Under each arm of a small quadcopter a blue lamp must show as a long, even glow from below. This piece closes the arm's window and carries the lamp; 400,000 a year.

Datum: the middle of the window, z = 0 on the seat round it inside the arm, x outboard along the arm.

- Window: an oval 18.3 x 5.9 mm at the seat, narrowing downward by 1 degree a side.
- The arm's underside lies about 3 mm below the seat and rises outboard at about 7 degrees.
- Lamp board: 17 x 5 x 0.8 mm, its LED facing down.
- A rib of the cover comes down to z 1.95 and is all that holds the stack.
- A screw tower begins at x 9.8.
- It goes in from above, before the cover.

The piece has to pass and spread light, so it is moulded in opal PS.

An oval body of 18 x 5.6 mm drops into the window with 0.15 mm of play all round and the same 1 degree taper. Its underside is a shallow dome, tilted 6 degrees to follow the arm, and stands a little proud of it, so the glow also shows from the side. Inside it is hollow with walls of about 0.95 mm, which gives the LEDs room.

One LED doesn't light it evenly, though. From the middle of the board it shines about 4 mm above the dome, and 7 mm to either side the dome gets only about a fifteenth of the direct light: a bright spot with dim ends. So the lamp board's designer is asked for three small LEDs, 1.6 x 0.8 mm, set crosswise at x -5, 0 and 5 and wired in parallel, each with its own resistor. The lead holes move from x -6 and -4 to -3.5 and -1.5, to clear them. That brings the direct light within about 2.5 to 1 over the same length, and the opal wall evens it further. The lens suits that board: its hollow is 16.1 mm long, and still 2.9 mm wide at the outer LEDs.

A flange, 19.3 x 7.3 mm, rests on the seat and stops the lens from falling through. Its top is a nest 0.8 mm deep with 0.2 mm of play round the lamp board, so the board lies flush at z 1.75. That leaves 0.2 mm under the cover's rib: nothing is clamped, and nothing can climb out. No screw or glue is needed.

The model, in build123d:

```python
"""Arm lens."""

import math
from build123d import *

WALL = 0.95
DRAFT = 1
LENS_A = 9
LENS_B = 2.8
LENS_DEEP = 4.6
LENS_TILT = 6
LAMP_L = 17
LAMP_W = 5
LAMP_PLAY = 0.4
BOARD_T = 0.8
LOW = (Align.CENTER, Align.CENTER, Align.MIN)


def tan(angle):
    return math.tan(math.radians(angle))


def oval(x, a, b, z0, z1, draft=DRAFT):
    """An oval body or hollow with the half axes a and b at z0, that widens toward z1, or narrows if draft is negative."""
    with BuildPart() as drafted:
        for z, grow in ((z0, 0), (z1, abs(z1 - z0) * tan(draft))):
            with BuildSketch(Plane((x, 0, z))):
                Ellipse(a + grow, b + grow)
        loft(ruled=True)
    return drafted.part.solid()


def lens_dome(wall):
    with BuildPart() as dome:
        with BuildSketch(Plane.XZ):
            Ellipse(14 - wall, LENS_DEEP - wall)
            split(bisect_by=Plane.XZ, keep=Keep.BOTTOM)
        revolve(axis=Axis.X)
    return dome.part.rotate(Axis.Y, -LENS_TILT)


with BuildPart() as lens:
    add(oval(0, LENS_A, LENS_B, 0, -6, -DRAFT))
    add(lens_dome(0), mode=Mode.INTERSECT)
    Box(LAMP_L + LAMP_PLAY + 2 * WALL, LAMP_W + LAMP_PLAY + 2 * WALL, WALL + BOARD_T, align=LOW)  # flange with a nest for the lamp board
    fillet(lens.edges().filter_by(Axis.Z).filter_by(lambda e: e.center().Z > 0), 1)
    with Locations((0, 0, WALL)):
        Box(LAMP_L + LAMP_PLAY, LAMP_W + LAMP_PLAY, BOARD_T, align=LOW, mode=Mode.SUBTRACT)
    add(oval(0, LENS_A - WALL, LENS_B - WALL, WALL, -6, -DRAFT) & lens_dome(WALL), mode=Mode.SUBTRACT)

result = lens.part
```
